An air cylinder drives a slide to and fro on a flat iron plate. It needs a mount at its nose.

Datum: the plate's surface, under the cylinder's axis, in the plane of the cylinder's front shoulder.
- The axis runs 35.5 above the plate. The nose is M22 x 1.5, 22 long, and points forward; its nut is 32 across flats and 8 thick.
- The plate has two M6 threads, 13 either side of the axis and 25 in front of the datum.
- From 26 above the plate upward, the slide's edge passes 27 to the right of the axis.

The cylinder pushes with 196 N and pulls with 165 N, many thousand times a year. Clean, dry surroundings. Quantity: 12 a year.

An angle does the job: an upright for the nose and a foot for the screws. For a dozen a year I mill it from a block of S235, lying on its back, and blacken it.

The upright is 10 thick, so the 22 mm nose leaves 12 for the 8 mm nut. Its hole is 22.2. At the upright's root 196 N x 25.5 mm = 5 N m acts on a section 44 x 10, which gives 7 MPa, far below what S235 bears for any number of strokes.

The foot is 10 thick and reaches 35 forward, past the screws. When the cylinder pulls the slide, the mount tips about the foot's front edge, 10 from the screws: 165 x 35.5 / 10 = 586 N on two M6, which is little.

At 44 wide it stays 5 clear of the passing slide. The screw heads stand 2 in front of the nut.

CAD program (OpenSCAD, mm):

```openscad
// Cylinder foot.

$fn = 96;

eps = 0.01;

SIDES = [-1, 1];
CLEAR = [[3, 3.4], [4, 4.5], [5, 5.5], [6, 6.6], [8, 9], [12, 13.5]];
TABLE = 800;
APRON_H = 100;
SURROUND_T = 10;
APRON_Z = TABLE - SURROUND_T - APRON_H;
BEARER_T = 15;
PAD_T = 5;
PLATE = [600, 330, 35];
PLATE_Z = APRON_Z + BEARER_T + PAD_T;
PLATE_TOP = PLATE_Z + PLATE[2];
RAIL_SEAT = 2;
RAIL_H = 28;
RAIL_Z = PLATE_TOP - RAIL_SEAT;
APPROACH_Z = RAIL_Z + RAIL_H;
CYLINDER_X = -92;
CYLINDER_Z = APPROACH_Z + 9.5;
CYLINDER_Y = 240;

// Features given in the machine's coordinates, on a piece whose own origin lies at this point.
module about(origin) {
    translate(-origin) children();
}

// A through hole, down from the face at z = 0.
module hole(d, depth) {
    translate([0, 0, -depth - eps]) cylinder(d = d, h = depth + 2 * eps);
}

foot_screws = [for (s = SIDES) [CYLINDER_X + s * 13, CYLINDER_Y - 25]];

high = CYLINDER_Z - PLATE_TOP;

module foot() {
    difference() {
        rotate([90, 0, 90])
            linear_extrude(2 * 22, center = true)
                polygon([[0, 0], [0, high + 20], [-10, high + 20], [-10, 10], [-35, 10], [-35, 0]]);

        // ISO 6432 nose, M22 x 1.5
        translate([0, 0, high]) rotate([-90, 0, 0]) hole(22.2, 10);

        about([CYLINDER_X, CYLINDER_Y, 0])
            for (p = foot_screws)
                translate([p[0], p[1], 10]) hole(lookup(6, CLEAR), 10);
    }
}

foot();
```
